A drone lands on boat decks and rocks on four carbon-tube legs. Each needs a foot.

- Tube: 8 mm outside, 6 mm inside, cut square, leaning 28 degrees from the vertical.
- The foot may lengthen the leg by up to 6 mm.
- At least the lowest 40 mm of the tube must be shielded from stones.
- A hard landing puts 225 N on the foot, vertically.
- A hard sleeve slides down the tube and holds the foot by its upper end. The sleeve's hollow is 12 mm deep, 9.45 mm across at the mouth and 9.2 mm at its inner end.
- Wet decks, salt water, sunlight.
- Crews replace feet by hand. We need 4,000 a year.

EPDM stands sun and salt water and grips a deck, so the foot is one press moulding over a core pin. The bore is 7.8 mm for the 8 mm tube and holds by its own stretch. The body is 10.4 mm across, 1.3 mm of rubber round the tube, and covers its lowest 49 mm.

The end is a half ball, so the leaning leg meets the deck on a round surface. On the line of the load about 4.5 mm of rubber lies between the tube's end and the deck, but just over 1 mm covers the tube's lower edge. The leg grows by 4.6 mm.

At the top a neck 9.6 mm across and 9 mm long goes into the sleeve, which squeezes it on the tube by 18 to 28 %. The shoulder below stops the sleeve.

The weak point is the tube's end: 199 N along the leg on its 22 mm2 is 9 MPa, much for rubber. Drop tests must show that it does not cut through.

CAD program (FreeCAD, mm):

```python
"""Foot."""

import math
import FreeCAD as App
import Part
from FreeCAD import Vector

LEG_Z = 168
LEG_SPLAY = 28
SOCKET_UP = 18
SOCKET_END = 3.5
FOOT_BORE = 7.8
FOOT_NECK_D = 9.6
FOOT_NECK_L = 9
LEG_TUBE_L, FOOT_TIP_D, FOOT_TIP_L = 199.5, 10.4, 54
LEG_L = (LEG_Z - FOOT_TIP_D / 2) / math.cos(math.radians(LEG_SPLAY)) + FOOT_TIP_D / 2
LEG_TUBE_TOP = SOCKET_UP - SOCKET_END

tip_centre = Vector(0, 0, FOOT_TIP_D / 2 - FOOT_TIP_L)
foot = Part.makeCylinder(FOOT_TIP_D / 2, FOOT_TIP_L - FOOT_TIP_D / 2, tip_centre)
tip = Part.makeSphere(FOOT_TIP_D / 2, tip_centre, Vector(0, 0, 1), -90, 0, 360)
neck = Part.makeCylinder(FOOT_NECK_D / 2, FOOT_NECK_L)
foot = foot.multiFuse([tip, neck]).removeSplitter()
top_edges = [e for e in foot.Edges if e.CenterOfMass.z > FOOT_NECK_L - 0.01]
foot = foot.makeChamfer(0.3, top_edges)

bore_depth = FOOT_NECK_L + LEG_TUBE_L - LEG_TUBE_TOP - LEG_L + FOOT_TIP_L
bore = Part.makeCylinder(FOOT_BORE / 2, bore_depth, Vector(0, 0, FOOT_NECK_L - bore_depth))
foot = foot.cut(bore)

result = foot
Part.show(result)
```
